- Holds the front motor bearing and the grease seal between motor and reducer in a robot joint.
- Datum: the joint face between motor can and reducer; plus is towards the motor.
- Can: bore 87.93, 2 deep, then bore 82 up to +7. The stator starts at +10.
- Reducer: bore 88, 2 deep, to be centred by this part.
- Ball bearing 25 × 37 × 7 from 0 to +7; its width may be 0.12 under size. Inner ring 28.8 outside; a sleeve must reach it from the reducer side.
- A 2 mm steel ring with three M3 threads on a 50 circle clamps the outer ring from the motor side.
- Seal 33 outside, 4 wide, from -6 to -2.
- The turning gear begins at -2.5 and leaves a 41 bore, down to -7.
- Thrust about 350 N, both ways.
- 600 a year.

Bearing, seal, can and reducer must share one axis, so the plate is turned from 6061 with all its seats cut in one chucking.

The rim is 87.96 across and 4 mm wide. Half of it presses into the can with 0.03 of interference; the other half centres the reducer with 0.04 of play. The reducer then shuts the plate in.

The bearing seat is 6.85 deep. A full-width ring stands 0.15 proud, and the narrowest still 0.03, so the clamp ring always bears on it and the thrust is held both ways. The 33 mm seal bore runs through to the bearing, which leaves a 2 mm shoulder and lets a sleeve reach the inner ring.

A nose of 39 mm carries the seal inside the gear's 41 bore. The M3 heads are sunk 3 mm on the reducer side, clear of the gear.

The part in FreeCAD (millimetres):

```python
"""Large bearing plate. The brief's datum, the joint face, lies at z = -18 here; plus z is towards the motor."""

import FreeCAD as App
import Part
from FreeCAD import Vector
from math import cos, radians, sin

PLAY = 0.04
BEARING_PRESS = 0.012
RETAINER_T = 2
RETAINER_NIP = 0.15

# inside
gear_z = (-68, -64.5, -20, -18)
gear_pilot = 88
nose = -24
can_bore = 82
retainer_r = 25
retainer_screw = 8
bearing = (25, 37, 7, 28.8)
seal = (33, 4)
front = -11

lip_z = 2 * gear_z[3] - gear_z[2]
nose_r = seal[0] / 2 + 3
bearing_seat = bearing[1] - BEARING_PRESS
retainer_seat = front + RETAINER_T - retainer_screw
CLEAR = {3: 3.4}
HEAD = {3: 5.5}


def circle(r, count, start=0):
    return [polar(r, start + 360 * k / count) for k in range(count)]


def polar(r, angle):
    return r * cos(radians(angle)), r * sin(radians(angle))


def edged(corners):
    """An outline's corners; one with a third number is chamfered by so much."""
    points = []
    for k, corner in enumerate(corners):
        here = Vector(corner[0], 0, corner[1])
        if len(corner) == 2:
            points.append(here)
            continue
        for other in (corners[k - 1], corners[(k + 1) % len(corners)]):
            along = Vector(other[0], 0, other[1]) - here
            along.normalize()
            points.append(here + along * corner[2])
    return points


def turn(profile):
    """Revolves (radius, position) corners about z."""
    points = edged(profile)
    face = Part.Face(Part.makePolygon(points + points[:1]))
    return face.revolve(Vector(0, 0, 0), Vector(0, 0, 1), 360)


def rod(d, z0, z1, at=((0, 0),)):
    return [Part.makeCylinder(d / 2, z1 - z0, Vector(x, y, z0)) for x, y in at]


def retainer_holes():
    return circle(retainer_r, 3)


def bearing_plate_profile():
    """Its rim is pressed into the can, centres the reducer and is shut in by it. The seal's bore lets a sleeve reach the inner ring."""
    low, seat, top = gear_z[2], front - bearing[2], front - RETAINER_NIP
    rim, outer = (gear_pilot - PLAY) / 2, can_bore / 2 - 0.2
    return [(seal[0] / 2, nose, 0.5), (nose_r, nose, 0.5), (nose_r, low), (rim, low, 0.3), (rim, lip_z, 0.3), (outer, lip_z),
            (outer, top, 0.3), (bearing_seat / 2, top, 0.5), (bearing_seat / 2, seat), (seal[0] / 2, seat, 0.3)]


def bearing_plate():
    part = turn(bearing_plate_profile())
    for hole in rod(CLEAR[3], gear_z[2], front, retainer_holes()):
        part = part.cut(hole)
    for hole in rod(HEAD[3] + 0.5, gear_z[2], retainer_seat, retainer_holes()):
        part = part.cut(hole)
    return part


result = bearing_plate()
Part.show(result)
```
